A push rod turns the earthing shaft of an outdoor switch through about 78°. This part is the arm between them.

- Shaft: a pipe of Ø42. The arm must slide over it with a hub, Ø55 outside and Ø42.6 inside, and is joined permanently to the hub's end face. The hub is pinned to the shaft.
- Rod: its ball joint is held by an M16 bolt, 97 mm from the shaft's axis. A spacer of Ø24 lies against the arm, and the ball's centre is 16.5 mm from the arm's face. A lock washer of Ø27.4 bears on the other face.
- Next hub: an earthing blade's hub, also Ø55, is pinned to the same shaft on the arm's other side. Between the end faces of the two hubs there are 9 mm for the arm.
- Force in the rod: 810 N, either way.
- It stands in rain and frost.
- 300 are needed a year.

This is a flat arm with two holes, so at 300 a year it is laser-cut from plate with no tooling. S235 welds to the hub and is galvanised with it.

The outline is two circles joined by their tangents. The large one is Ø65, which leaves a 5 mm ledge round the Ø55 hub for the weld. The small one is Ø36, enough to seat the lock washer. The bores are 42.6 to pass over the pipe and 16.5 for the bolt.

The thickness, 8 mm, comes from the rod standing beside the arm. The ball's centre is 16.5 + 4 = 20.5 mm from the plate's middle, so 810 N tilts the tip with 16.6 N·m. Through the bolt hole 19.5 mm of width remains, and there the stress is at most 80 MPa. Bending in the plane of the plate adds little, as the arm widens steadily toward the shaft. Of the 9 mm between the two hubs, 1 mm stays free, so a thicker plate of 10 mm would not fit.

The part in build123d (millimetres):

```python
"""Earthing lever."""

from math import acos, cos, degrees, radians, sin
from build123d import *

PIPE_BORE = 42.6
HUB_PLATE_D = 65
EARTH_LEVER = 97
EARTH_LEVER_T = 8
EARTH_LEVER_TIP = 18
BALL_BOLT_HOLE = 16.5


def polar(r, angle, centre=(0, 0)):
    return (centre[0] + r * cos(radians(angle)), centre[1] + r * sin(radians(angle)))


def lever_outline(hub, length, tip):
    """Two circles and their tangents."""
    touch = degrees(acos((hub - tip) / length))
    with BuildSketch() as outline:
        Polygon(polar(hub, -touch), polar(tip, -touch, (length, 0)), polar(tip, touch, (length, 0)), polar(hub, touch), align=None)
        Circle(hub)
        with Locations((length, 0)):
            Circle(tip)
    return outline.sketch


hub = HUB_PLATE_D / 2
length = EARTH_LEVER
tip = EARTH_LEVER_TIP
t = EARTH_LEVER_T
bore = PIPE_BORE
hole = BALL_BOLT_HOLE

with BuildPart() as p:
    extrude(lever_outline(hub, length, tip), t)
    Hole(bore / 2)
    with Locations((length, 0)):
        Hole(hole / 2)

result = p.part
```
